On top of a robot's camera boom, a servo pans a camera head of about 2 kg, centred some 170 mm further out. This housing holds the servo and keeps rain off it. Heights run from the face of the base below, which is 60 mm across, has a 3 mm high spigot of 48.85 mm and takes four M3 screws from beneath on a 54.4 mm circle. The servo is 48 mm across and 26 long, with M3 threads on a 41 mm circle in its front. Its 30 mm output turns and stands 6 mm out from that front, carrying the head at height 59. A cable enters from the side by an M12 gland, 15 mm across flats. Thirty a year.

The head bends the housing most at the base, with only 2 × 9.81 × (0.17 + 0.059) = 4.5 N m, so screws and cable set its shape, not strength. It is a cup turned from 6061-T6, 56 mm outside and 49 inside, into which the servo slides from below.

The closed end is 4 mm thick, with a 31 mm hole for the output. That puts the end at height 57 and leaves 2 mm under the turning head. The servo's screw heads are sunk 1 mm there. A plain hole leaves an open ring 0.5 mm wide round the output, through which rain can reach the servo. So the hole has a groove 2.6 mm wide and 33.4 mm across, midway in its 4 mm, for a greased 30 × 2 mm O-ring that seals on the output. The groove's floor stands 1.7 mm from the output, which squeezes the 2 mm cord by 0.3 mm. The O-ring centres the servo while its screws are loose; 0.2 mm off centre, the most that their 3.4 mm holes allow, still leaves 0.1 mm of squeeze.

At the base the wall thickens to 60 mm outside over 8 mm, which makes room for four blind M3 threads. The gland sits at height 17, where its 17.5 mm flat just clears that thick ring and its nut stays below the servo. The flat leaves only 2.2 mm of wall, too little for a thread, so the hole is plain and the nut holds the gland.

CAD program (FreeCAD, mm):

```python
"""Pan housing. The face of the base below, height 0, lies at z = 25."""

import math
import FreeCAD as App
import Part
from FreeCAD import Vector


def polar(radius, angle):
    return radius * math.cos(math.radians(angle)), radius * math.sin(math.radians(angle))


def ring(d, count, start=0):
    return [polar(d / 2, start + 360 * k / count) for k in range(count)]


LEAD_IN = 0.5
PITCH = {2.5: 0.45, 3: 0.5, 4: 0.7, 5: 0.8, 6: 1, 8: 1.25, 10: 1.5, 12: 1.5, 16: 1.5, 20: 1, 22: 1.5, 35: 1.5, 36: 1.5}
CORE = {2.5: 2.05, 3: 2.5, 4: 3.3, 5: 4.2, 6: 5, 8: 6.8, 10: 8.5, 12: 10.5, 16: 14.5, 35: 33.5, 36: 34.5}
CLEAR = {2.5: 2.9, 3: 3.4, 4: 4.5, 5: 5.5, 6: 6.6, 8: 9, 12: 12.2}
PAN_FROM = 25
PAN_TO = 82
PAN_D = 56
PAN_BORE, PAN_SCREWS, PAN_GLAND = 49, ring(54.4, 4, 45), (42, 26.7)
PAN_SEAL_D, CORD_GROOVE = 33.4, 2.6  # the groove for a 30 x 2 O-ring, which seals on the servo's output
SERVO_SCREWS = ring(41, 4, 45)
UP, DOWN = Vector(0, 0, 1), Vector(0, 0, -1)


def drill(shape, places, direction, d, depth):
    """Cuts holes that start at the places and run along direction."""
    return shape.cut([Part.makeCylinder(d / 2, depth, place, direction) for place in places])


def tap(shape, places, direction, d, depth):
    """A blind thread, with its core hole two pitches deeper."""
    shape = drill(shape, places, direction, d, depth)
    return drill(shape, places, direction, CORE[d], depth + 2 * PITCH[d])


z, y = PAN_GLAND
outer, flange, bore = PAN_D / 2, (PAN_D + 4) / 2, PAN_BORE / 2
opening, seal = 31 / 2, PAN_SEAL_D / 2
groove_from, groove_to = PAN_TO - 2 - CORD_GROOVE / 2, PAN_TO - 2 + CORD_GROOVE / 2

# Half section as (radius, z), with the lead-in chamfers drawn in
section = [
    (bore + LEAD_IN, PAN_FROM),
    (flange - LEAD_IN, PAN_FROM),
    (flange, PAN_FROM + LEAD_IN),
    (flange, PAN_FROM + 8 - LEAD_IN),
    (flange - LEAD_IN, PAN_FROM + 8),
    (outer, PAN_FROM + 8),
    (outer, PAN_TO - LEAD_IN),
    (outer - LEAD_IN, PAN_TO),
    (opening, PAN_TO),
    (opening, groove_to),
    (seal, groove_to),
    (seal, groove_from),
    (opening, groove_from),
    (opening, PAN_TO - 4),
    (bore, PAN_TO - 4),
    (bore, PAN_FROM + LEAD_IN),
]
profile = Part.makePolygon([Vector(r, 0, h) for r, h in section + section[:1]])
p = Part.Face(profile).revolve(Vector(0, 0, 0), UP, 360)

# The holes in the wall of 4 that the servo actuator sits behind
servo_places = [Vector(sx, sy, PAN_TO) for sx, sy in SERVO_SCREWS]
p = drill(p, servo_places, DOWN, CLEAR[3], 4)
p = drill(p, servo_places, DOWN, 6.2, 1)

p = tap(p, [Vector(sx, sy, PAN_FROM) for sx, sy in PAN_SCREWS], UP, 3, 5.8)

# The cable gland's hole and its flat seat
p = drill(p, [Vector(0, y, z)], Vector(0, -1, 0), CLEAR[12], 5)
p = drill(p, [Vector(0, y, z)], Vector(0, 1, 0), 17.5, 3)

result = p.removeSplitter()
Part.show(result)
```
